Upper half of the cover round two cameras that tilt together in a drone's nose. Datum: the tilt axis, on the yoke's centre; right, forward and up are positive.
- Yoke arms: inner faces at ±54. Yoke base: 75 behind.
- On the right a fixed motor housing, 43 mm across, enters on the axis; on the left a shaft of 13.6 mm.
- Camera frame: M3 threads at 18 left and 0, both 21 behind, in a face 40 up.
- Thermal lens: axis 9 left and 19 up, front at 50. It looks through a bonded window of 33 x 1.5 mm.
- A 3 mm pin on the left arm, 20 mm from the axis and 45° above forward, reaches in to 49 left. It must end the tilt at 15° up and 105° down; the motor pushes with up to 0.28 N m.
- Keep it light. 200 a year.

A ball can tilt without opening a gap to its surroundings, so the shell is half a sphere of 68 mm radius. It clears the yoke base by 7 mm. Flats at ±52 leave 2 mm to the arms, and a flat front at 54 takes the window. Sintered PA12 allows a 0.9 mm wall with thick places only where they are needed.

The front is 3 mm thick, with a recess 1.5 deep for the window and a 29 mm opening behind it. Two tubes sink the screw heads to a 3 mm floor that rests on the camera frame.

The side openings clear the housing by 0.7 mm and the shaft by 1.2. In the left flat a curved slot, 3.8 mm wide, runs round the axis from 29° to 151°. The pin meets its ends just past the wanted travel. The push there is 0.28 / 0.020 = 14 N, about 5 MPa on the edge.

The model, in build123d:

```python
"""Upper ball shell. The upper half of the ball, about the yoke's centre on the tilt axis."""

from build123d import *

BOND = 0.1
UPPER = 1
TILT_THROW = (-105, 15)
SHELL = 0.9
BALL_R, BALL_FLAT, BALL_FACE, BALL_SEAT = 68, 52, 54, 3
TILT_PIN = (3, 10)
TILT_STOP = (20, 45)  # radius and angle of the stop pin
CRADLE_TAB = (32, 40, -14)
LENS_X = -9
LENS_Z = 19
WINDOW_D = 33
WINDOW_T = 1.5
BALL_SCREWS = [(LENS_X - 9, -21), (LENS_X + 9, -21)]
IDLER = (12, 18, 4)
HOUSING_D = 43
CLEAR = {2: 2.4, 2.5: 2.9, 3: 3.4, 4: 4.5}  # clearance holes
ON_FACE = (Align.CENTER, Align.CENTER, Align.MIN)


def frame(origin, x=(1, 0, 0), z=(0, 0, 1)):
    z = Vector(z).normalized()
    return Plane(origin, x_dir=Vector(x) - z * Vector(x).dot(z), z_dir=z).location


def across(y, z=0):
    """Upright across the fuselage: own x to the right, own y up, own z aft."""
    return frame((0, y, z), z=(0, -1, 0))


def chordwise(x, y=0, z=0):
    """Upright, fore and aft: own x forward, own y up, own z to the right."""
    return frame((x, y, z), (0, 1, 0), (1, 0, 0))


def block(x0, x1, y0, y1, z0, z1):
    return Solid.make_box(x1 - x0, y1 - y0, z1 - z0, Plane((x0, y0, z0)))


side = UPPER

seat = CRADLE_TAB[1]
with BuildPart() as shell:
    Sphere(BALL_R, rotation=(90, 0, 0))
    add(block(-BALL_FLAT, BALL_FLAT, -BALL_R - 1, BALL_FACE, BOND, BALL_R + 1), mode=Mode.INTERSECT)
    with BuildPart(mode=Mode.SUBTRACT):
        Sphere(BALL_R - SHELL, rotation=(90, 0, 0))
        add(block(SHELL - BALL_FLAT, BALL_FLAT - SHELL, -BALL_R, BALL_FACE - 2 * WINDOW_T, -1, BALL_R), mode=Mode.INTERSECT)
        with Locations(*[(x, y, seat) for x, y in BALL_SCREWS]):
            Cylinder(4.5, BALL_R, align=ON_FACE, mode=Mode.SUBTRACT)
    with Locations(*[(x, y, seat + BALL_SEAT) for x, y in BALL_SCREWS]):
        Cylinder(3.3, BALL_R, align=ON_FACE, mode=Mode.SUBTRACT)
        Cylinder(CLEAR[3] / 2, 3 * BALL_SEAT, mode=Mode.SUBTRACT)
    with Locations(across(BALL_FACE, LENS_Z) * Location((LENS_X, 0))):
        Cylinder(WINDOW_D / 2 + 0.6, WINDOW_T, align=ON_FACE, mode=Mode.SUBTRACT)
        Cylinder(WINDOW_D / 2 - 2, 10, mode=Mode.SUBTRACT)
    with Locations(chordwise(BALL_FLAT)):
        Cylinder(HOUSING_D / 2 + 0.7, 6, mode=Mode.SUBTRACT)
    with Locations(chordwise(-BALL_FLAT)):
        Cylinder(IDLER[0] / 2 + 2, 6, mode=Mode.SUBTRACT)
    if side == UPPER:  # track of the stop pin
        with BuildSketch(Plane(chordwise(-BALL_FLAT))):
            SlotArc(Edge.make_circle(TILT_STOP[0], start_angle=TILT_STOP[1] - TILT_THROW[1] - 1, end_angle=TILT_STOP[1] - TILT_THROW[0] + 1), TILT_PIN[0] + 0.8)
        extrude(amount=3, both=True, mode=Mode.SUBTRACT)
    else:
        mirror(about=Plane.XY, mode=Mode.REPLACE)

result = shell.part
```
